Behind the elbow of a robot arm a fitter needs to reach the wires and a connection point, and the opening has to be closed again. The housing's rear face lies 68 mm from the elbow axis. It is flat over 75 mm across and 82 mm in height, with its middle 4 mm below the axis, and its window is 54 mm wide and 48 mm high, centred 10 mm below the middle of the flat. As the elbow turns, this side sweeps past the floor of the arm's fork, 90 mm from the axis. The fork is 78 mm wide inside, and the corners of its floor are rounded to 10.5 mm. There are 200 V wires inside, so anything made of metal must be earthed to the housing. It shows, and should match the painted castings. We need 120 a year.

This is a flat lid that carries no load, so I cut it by laser from 2 mm 5052 sheet, tumble the edges and paint it with the castings.

At 72 by 80 mm with 4 mm corners it stays 1.5 mm inside the housing's sides and 1 mm inside the flat's ends, so a small casting error doesn't leave an edge hanging over. Four M3 screws on a 64 mm square stand clear of the window, including its low end.

The sweep limits the thickness. The lid's outer face is 70 mm from the axis and its farthest edge 44 mm off centre as seen along the axis, which puts it at √(70² + 44²) = 83 mm, 7 mm clear of the fork's floor. It is tightest at the floor's rounded corners. Their rounding has its centre 28.5 mm from the fork's middle and 79.5 mm from the axis. The lid's corner, 36 mm from the middle and √(70² + 40²) = 80.6 mm from the axis, comes √(7.5² + 1.1²) = 7.6 mm from that centre, which leaves 10.5 − 7.6 = 2.9 mm. The lid's sides pass the fork's sides with 3 mm. The rings round the screw holes are masked from paint, so the screws earth the lid.

The model, in FreeCAD:

```python
"""Elbow hatch, drawn about its own middle; z = 0 is the face that lies on the housing."""

import FreeCAD as App
import Part
from FreeCAD import Vector


def corners(length, width):
    return [(i * length / 2, j * width / 2) for i, j in ((1, 1), (-1, 1), (-1, -1), (1, -1))]


CLEAR = {3: 3.4, 4: 4.5, 5: 5.5, 6: 6.6, 8: 9, 10: 11}
ARM_COVER_T = 2
HATCH_SIZE = (72, 80)
HATCH_SCREWS = corners(64, 64)

length, width = HATCH_SIZE
plate = Part.makeBox(length, width, ARM_COVER_T, Vector(-length / 2, -width / 2, 0))
upright = [e for e in plate.Edges if abs(e.CenterOfMass.z - ARM_COVER_T / 2) < 1e-6]
plate = plate.makeFillet(4, upright)

holes = [Part.makeCylinder(CLEAR[3] / 2, ARM_COVER_T + 2, Vector(x, y, -1)) for x, y in HATCH_SCREWS]

result = plate.cut(holes)
Part.show(result)
```
